At the top of a prosthetic pylon, this part grips the tube and carries a sliding receiver for the socket. 1,500 a year; light, and proof against sweat.

Datum: the middle of its lower mouth.
- Tube: 34 mm h8, to be held 38 mm deep against 50 Nm of twist, and free to turn when loosened.
- An M5 × 18 screw at 7 Nm (7 kN) closes the clamp at the front. It has an 8.5 mm head.
- The receiver, 40 mm across, slides 11 mm each way from side to side on a dovetail. Its groove is 14 mm wide at its narrowest, 3 mm up, and 17.6 mm at its floor, 10.3 mm up, with flanks at 14° and round corners of 2 mm.
- Two screws lock it through a gib on the front flank, with 19 kN in all.
- An M3 screw from inside stands up 11 mm behind the middle to end the travel.
- A black nylon ring, 16 mm high with a wall of 1.5 mm, slips over the lower end and its lug from below and covers the clamp. It has 0.15 mm of play at its upper edge.

The wearer's stride is 1,200 N; proof is 2,240 N.

A thin wall that closes easily and a rail that takes 19 kN call for a strong, light metal. Ti-6Al-4V yields at 830 MPa and ignores sweat. I turn it from bar with a flange, then mill lug and rail and saw the slit.

The bore is 34.06 mm and the wall 2 mm. The slit runs up to the shoulder. There the solid roof holds the wall, so the sleeve closes and grips mostly lower down, round the lug. With 7 kN, 2π × 0.15 × 7 kN × 17 mm = 112 Nm; bending the sleeve uses part, and I expect 80 to 90 Nm, to be tested. The slit is 1 mm wide, so the tube is gripped before the lugs meet. They are 16 mm high, cleared on one side and tapped on the other.

Above the bore a roof of 5.5 mm carries the rail. It is 9.5 mm high, 16.2 mm at its widest and 13.7 mm at the neck, with 2.5 mm root radii. Its top edges lean in to clear the groove's round corners. The sleeve flares to 45 mm there, which lengthens the rail for the slide's ends.

The part in OpenSCAD (millimetres):

```openscad
// Sleeve.

$fn = 96;
eps = 0.01;

REACH = 70;  // radius of the disc that trims the lower end to its outline
LEAD = 0.5;  // lead-in chamfers

// takes the 34 mm modular tube, and is slit right up to its shoulder
SLEEVE_D = 38;
SLEEVE_BORE = 34.06;
SLEEVE_DEPTH = 38;

// leaves a roof of 5.5 under the rail
RELIEF_D = 30;
RELIEF_DEPTH = 41;

FLARE_D = 45;
FLARE_FROM = 39;
FLARE_TO = 44.3;
FLARE_R = [6, 3];

DECK_H = 46.5;
DECK_FLAT = 19.5;
DECK_BEVEL = 3.5;

RAIL_W = 17;
RAIL_H = 9.5;
RAIL_ANGLE = 14;
RAIL_ROOT_R = 2.5;
RAIL_END_R = 1.2;
RAIL_EDGE = 1.7;  // over this height the rail's edges lean in, clear of the groove's round corners

BAND_D = 37.8;  // the milled band under the ring

LUG_W = 26.4;
LUG_FRONT = 24.5;
LUG_H = 16;
LUG_BLEND = 4;
LUG_R = [6, 2.5];  // root and corner

// the slit is wide enough for the lugs to draw the sleeve tight before they meet, and ends in the saw's arc
SLIT_W = 1;
SAW_D = 40;
SAW_AT = [-31, 24];

CLAMP_D = 5;
CLAMP_AT = [-20.2, 10.5];

// under the ring
CLAMP_SEAT = -9.8;
CLAMP_NOTCH = 9;
CLAMP_CLEAR = 5.3;

STOP_D = 3;
STOP_Y = 11;

RAIL_TOP = DECK_H + RAIL_H;
RAIL_FOOT = RAIL_W / 2 - RAIL_H * tan(RAIL_ANGLE);  // where a flank, drawn on, meets the deck


// Points of the arc of radius r that rounds corner p between a and b.
function rounded(a, p, b, r) =
    let (
        u = (a - p) / norm(a - p),
        v = (b - p) / norm(b - p),
        half = acos(u * v) / 2,
        centre = p + (u + v) / norm(u + v) * r / sin(half),
        start = p + u * r / tan(half) - centre,
        end = p + v * r / tan(half) - centre,
        sweep = 180 - 2 * half,
        steps = ceil($fn * sweep / 360)
    )
    [for (i = [0 : steps])
        centre + (start * sin(sweep * (1 - i / steps)) + end * sin(sweep * i / steps)) / sin(sweep)];

// Extrudes a profile drawn in y and z along x, from the given x.
module along_x(from, length) {
    translate([from, 0, 0])
        rotate([90, 0, 90])
            linear_extrude(height = length)
                children();
}

// The sleeve's lower end with its lug.
module lug_outline() {
    offset(r = LUG_R[1]) offset(delta = -LUG_R[1])
        offset(r = -LUG_R[0]) offset(delta = LUG_R[0])
            union() {
                circle(d = BAND_D);
                translate([-LUG_W / 2, -LUG_FRONT])
                    square([LUG_W, LUG_FRONT]);
            }
}

// The sleeve as turned, from the mouth's rim to the rail's end; the lug is cut from the flange.
function sleeve_profile(flange_r) =
    let (
        r = SLEEVE_D / 2,
        flare = FLARE_D / 2,
        flange = [flange_r, LUG_H],
        root = [r, LUG_H],
        neck = [r, FLARE_FROM],
        rim = [flare, FLARE_TO],
        top = [flare, RAIL_TOP],
        end = [flare - 2 * RAIL_END_R, RAIL_TOP]
    )
    concat(
        [[flange_r, 0], flange],
        rounded(flange, root, neck, LUG_BLEND),
        rounded(root, neck, rim, FLARE_R[0]),
        rounded(neck, rim, top, FLARE_R[1]),
        rounded(rim, top, end, RAIL_END_R),
        [end]
    );

function sleeve_bore() =
    let (r = SLEEVE_BORE / 2)
    [
        [0, RELIEF_DEPTH],
        [RELIEF_D / 2, RELIEF_DEPTH],
        [RELIEF_D / 2, SLEEVE_DEPTH],
        [r, SLEEVE_DEPTH],
        [r, LEAD],
        [r + LEAD, 0]
    ];

// Half width and height of the rail's edge, from its top down to the flank.
function rail_edge() =
    let (lean = RAIL_EDGE * tan(RAIL_ANGLE))
    [
        [RAIL_W / 2 - 2 * lean, RAIL_TOP],
        [RAIL_W / 2 - lean, RAIL_TOP - RAIL_EDGE]
    ];

// Flat, bevel, deck and flank.
module rail_side() {
    edge = rail_edge();
    deck_end = [DECK_FLAT - DECK_BEVEL, DECK_H];
    polygon(concat(
        [
            [DECK_FLAT, FLARE_FROM - 5],
            [FLARE_D, FLARE_FROM - 5],
            [FLARE_D, RAIL_TOP + eps],
            [edge[0][0], RAIL_TOP + eps]
        ],
        edge,
        rounded(edge[1], [RAIL_FOOT, DECK_H], deck_end, RAIL_ROOT_R),
        [deck_end, [DECK_FLAT, DECK_H - DECK_BEVEL]]
    ));
}


difference() {
    rotate_extrude()
        polygon(concat(
            sleeve_profile(norm([LUG_W / 2, LUG_FRONT])),
            [[0, RAIL_TOP]],
            sleeve_bore()
        ));

    // lower end
    translate([0, 0, -eps])
        linear_extrude(height = LUG_H + LUG_BLEND + eps)
            difference() {
                circle(r = REACH);
                lug_outline();
            }

    // flat, bevel, deck and flank, front and rear
    along_x(-FLARE_D, 2 * FLARE_D)
        for (side = [0, 1])
            mirror([side, 0])
                rail_side();

    // slit
    along_x(-SLIT_W / 2, SLIT_W)
        hull() {
            translate([SAW_AT[0], 0]) circle(d = SAW_D);
            translate(SAW_AT) circle(d = SAW_D);
        }

    // clamp screw's seat
    along_x(CLAMP_SEAT - LUG_W, LUG_W)
        hull()
            for (y = [CLAMP_AT[0] - CLAMP_NOTCH, CLAMP_AT[0]])
                translate([y, CLAMP_AT[1]])
                    circle(d = CLAMP_NOTCH);

    // clamp screw's clearance and thread
    along_x(-LUG_W, LUG_W)
        translate(CLAMP_AT) circle(d = CLAMP_CLEAR);
    along_x(0, LUG_W)
        translate(CLAMP_AT) circle(d = CLAMP_D);

    // stop
    translate([0, STOP_Y, RELIEF_DEPTH - eps])
        cylinder(d = STOP_D, h = DECK_H - RELIEF_DEPTH + 2 * eps);
}
```
